- Closes the open front of an electronics box in a floor-washing robot; the same piece should close the rear. That makes 4,000 a year.
- Datum: middle of the box's underside, on the chassis plate; y points out through this wall, z up, in mm.
- The box's floor and ends are 318 wide, and their edges lie at y 66.
- The box's cover lies from z 130 to 132 and ends at y 64. M4 nuts under it sit at (±146, 50).
- Two rubber cable entries, each with a neck of 90 x 30, are centred at x ±107, z 66. They are split, and go round the cables once these are plugged in.
- Water may drip from tanks and hoses above.
- A hose passes behind the rear wall, its near side at y -93.
- It must come off for service without unplugging anything else. No load but the cables' pull.

Drips and late fitting decide the shape. The wall is an upright sheet with its top bent inward over the cover, so water that lands on the lip runs off outside the joint. Water on the open cover does not: it could creep under a dry lip and drop into the box through the 2 mm gap between the cover's edge and the wall. So each time the wall goes on, a thin bead of non-setting butyl sealant is laid on the cover under the lip's inner edge and both its ends, clear of the screws, so that these still clamp metal on metal.

The lip reaches 25 mm in and takes two M4 screws, which clamp lip and cover to the nuts together. Nothing else holds the wall: its face lies on the box's edges. Openings closed all round would trap it on the cables, so the wall ends at z 66, halfway up them. With its two screws out, it lifts off over the cables while all stay plugged in.

The box's designer is asked to close what lies below: the floor is to be bent up at front and rear into a sill, flush with the wall, with the lower halves of the openings cut in it down to z 51. The sill is to end at z 65.5, so that the lip comes to rest before the wall's foot does; tape over the joint keeps drips out. The bend passes within 2 mm of the holes for the circuit boards' posts, so these must be drilled after bending. The sill also bars the way to plugs low in the box. They are reached from above, with both walls off and the cover lifted, and the leads to the units under the cover need slack for that.

It is laser cut from 2 mm aluminium and bent once, with a 2 mm inside radius. At this load thickness is not critical, and 2 mm suits the cable entries' grip.

Both openings are 90 x 30 mm with 3 mm corners, and the wall holds their upper 15 mm. They leave 7 mm of sheet at each end and 124 mm between them. Everything is symmetrical about the middle, so the same piece turned round fits the rear.

The model, in build123d:

```python
"""Box wall. The front wall; turned round, it is the rear one. Its lip lies over the box's cover, on a bead of butyl. It ends halfway up the cable openings, so that it lifts off over the cables."""

import math
from build123d import *

def both(*points):
    """Each point and its mirror image in x."""
    return [(s * p[0], *p[1:]) for p in points for s in (-1, 1)]


SHEET = 3
SHEET_R = 4
BOX = (318, 136, 130)
BOX_T = 2
BOX_LID_SCREWS = both((146, -50), (146, 50))
ENTRY, ENTRY_X, ENTRY_Z = (90, 30), 107, 66  # a rubber cable entry at each end of both walls
CUT = Mode.SUBTRACT


def flat(z):
    return Plane.XY.offset(z)


def face_on(y):
    """Upright at y, with (x, z) as its axes; it looks to the rear."""
    return Plane.XZ.offset(-y)


def side_on(x):
    """Upright at x, with (y, z) as its axes; it looks to the right."""
    return Plane.YZ.offset(x)


def discs(plane, d, points=((0, 0),)):
    with BuildSketch(plane) as sketch:
        with Locations(*points):
            Circle(d / 2)
    return sketch.sketch


def pads(plane, w, h, r=0, points=((0, 0),)):
    with BuildSketch(plane) as sketch:
        with Locations(*points):
            RectangleRounded(w, h, r) if r else Rectangle(w, h)
    return sketch.sketch


def folded(plane, points, t=SHEET, r=SHEET_R):
    """The section of a sheet t thick whose middle runs through the points, bent with the inside radius r."""
    ways = [(Vector(b) - Vector(a)).normalized() for a, b in zip(points, points[1:])]
    sides = [Vector(-w.Y, w.X) * (t / 2) for w in ways]
    shifts = [sides[0], *((a + b) / (1 + a.dot(b) / a.dot(a)) for a, b in zip(sides, sides[1:])), sides[-1]]
    with BuildSketch(plane) as sketch:
        Polygon(*(Vector(p) + s for p, s in zip(points, shifts)), *(Vector(p) - s for p, s in zip(points[::-1], shifts[::-1])), align=None)
        for p, shift, a, b in zip(points[1:], shifts[1:], ways, ways[1:]):
            inward = shift * math.copysign(1, a.cross(b).Z)
            for corner, radius in ((Vector(p) + inward, r), (Vector(p) - inward, r + t)):
                fillet(sketch.vertices().sort_by_distance(corner)[0], radius)
    return sketch.sketch


y, top = (BOX[1] - BOX_T) / 2, BOX[2] + 1.5 * BOX_T
with BuildPart() as wall:
    extrude(folded(side_on(0), [(y, ENTRY_Z), (y, top), (y - 24, top)], BOX_T, BOX_T), BOX[0] / 2, both=True)  # a sill, asked of the box's designer, is to close what lies below
    extrude(pads(face_on(y), *ENTRY, 3, both((ENTRY_X, ENTRY_Z))), BOX_T, both=True, mode=CUT)
    extrude(discs(flat(top), 4.5, [p for p in BOX_LID_SCREWS if p[1] > 0]), BOX_T, both=True, mode=CUT)

result = wall.part
```
